- The moving lower half of a toy parrot's beak; it opens about 21 degrees, 2.7 times a second.
- Datum: its pivot; x forward, y up, z to the bird's right.
- Pivot: blind bores of 2.2 mm in the two body halves, with faces at z = ±4.7 and floors at ±7.6.
- Drive: a rod with a 2.2 mm eye, 7 mm behind the pivot, between z = 4.2 and 5.8. It moves 2.5 mm, and its line passes 6.1 mm from the pivot with the beak shut, 6.7 mm at mid-stroke.
- Mouth: an oval opening 3 mm ahead, 21 mm high and 14.7 mm wide, its centre 1.5 mm up.
- The fixed upper beak's edge is about 1.5 mm up near the mouth and drops to 0.2 mm at x = 12.
- If a finger holds the beak, the rod pushes up to 20 N at mid-stroke.
- 60,000 a year, for indoor use.

Pivot, rod pin and beak are one ABS moulding, so nothing has to be joined inside the head.

Stub axles of 2 mm reach to z = ±7.3, and a 9 mm wide block between them leaves 0.2 mm to each body face. A lever 2.2 mm thick and 8 mm wide runs back from this block and stops 0.2 mm short of the rod. From it a 2 mm pin passes through the eye.

The visible part is a scoop with walls of about 1.2 mm, 12.8 mm wide, so it clears the mouth by about 1 mm each side. Its rim lies 1.1 mm above the pivot: under the upper beak's edge near the mouth, and tucked just inside it at the rounded nose, which ends 12 mm ahead.

A held beak sets the lever's width. At mid-stroke, 20 × 6.7/7 = 19 N then acts across it, 5.6 mm from its root. On a lever 2.8 mm wide, on the rod's side only, 107 N·mm over 2.26 mm³ would be 47 MPa, at or above ABS's yield, and could bend or break it. So the lever is 8 mm wide, from z = -4 to 4: 107 N·mm over 6.45 mm³ is 17 MPa. Running loads are far lower. A held beak still needs a test.

The part in FreeCAD (millimetres):

```python
"""Lower beak. Its origin is on the pivot; the rod lifts the lever behind it."""

import math
import FreeCAD as App
import Part
from FreeCAD import Vector

MOUTH_AT = (19.5, 79.5)
JAW_CUP = dict(half_h=8.8, half_w=6.4, length=9, straight=1)
JAW_AT = (16.5, 78)
JAW_LEVER = 7
JAW_HALF_T = 1.1
AXLE_D = 2
ROD_Z = (4.2, 5.8)


def tan(degrees):
    return math.tan(math.radians(degrees))


def block(x, y, z):
    return Part.makeBox(x[1] - x[0], y[1] - y[0], z[1] - z[0], Vector(x[0], y[0], z[0]))


def peg(at, root, tip, d, size=0.3):
    """A peg along z, d across, with a chamfered tip."""
    shape = Part.makeCylinder(d / 2, abs(tip - root), Vector(*at, root), Vector(0, 0, tip - root))
    return shape.makeChamfer(size, [e for e in shape.Edges if abs(e.CenterOfMass.z - tip) < 1e-4])


def bill(half_h, half_w, length, straight, wall=0.0):
    """A smooth oval nose along x: nearly straight at first, then round."""
    taper, start = 1 - straight * tan(1) / half_w, -1 if wall else 0
    reach = length - wall
    lines = Part.makePolygon([Vector(reach, 0, 0), Vector(start, 0, 0), Vector(start, 1, 0), Vector(straight, taper, 0)])
    curve = Part.BezierCurve()
    curve.setPoles([
        Vector(straight, taper, 0),
        Vector(straight + 0.56 * (reach - straight), taper - 0.56 * (reach - straight) * tan(1) / half_w, 0),
        Vector(reach, 0.55 * taper, 0),
        Vector(reach, 0, 0),
    ])
    profile = Part.Face(Part.Wire(lines.Edges + [curve.toShape()]))
    nose = profile.revolve(Vector(0, 0, 0), Vector(1, 0, 0), 360)
    return nose.transformGeometry(App.Matrix(
        1, 0, 0, 0,
        0, half_h - wall, 0, 0,
        0, 0, half_w - wall, 0,
        0, 0, 0, 1,
    ))


back, top = MOUTH_AT[0] - JAW_AT[0], JAW_HALF_T
cup_at = Vector(back, top + 1, 0)

outline = [(back + 0.2, top), (15, top), (15, -12), (back + 0.4, -12), (back + 0.2, top)]
below = Part.Face(Part.makePolygon([Vector(x, y, -10) for x, y in outline])).extrude(Vector(0, 0, 20))
jaw = bill(**JAW_CUP).translated(cup_at).common(below)
hollow = bill(**JAW_CUP, wall=1.2).translated(cup_at).common(block((back + 1.6, 15), (-12, 5), (-10, 10)))
jaw = jaw.cut(hollow)

# Axle and lever, which is wide enough to bear the rod's push when a finger holds the beak
plates = [
    block((-1.4, back + 1), (-top, top), (-4.5, 4.5)),
    block((-JAW_LEVER - 1.4, 0), (-top, top), (0.2 - ROD_Z[0], ROD_Z[0] - 0.2)),
]
pegs = [peg((0, 0), 0, side * 7.3, AXLE_D) for side in (-1, 1)] + [peg((-JAW_LEVER, 0), 2, 8.5, AXLE_D)]
jaw = jaw.multiFuse(plates + pegs).removeSplitter()

result = jaw
Part.show(result)
```
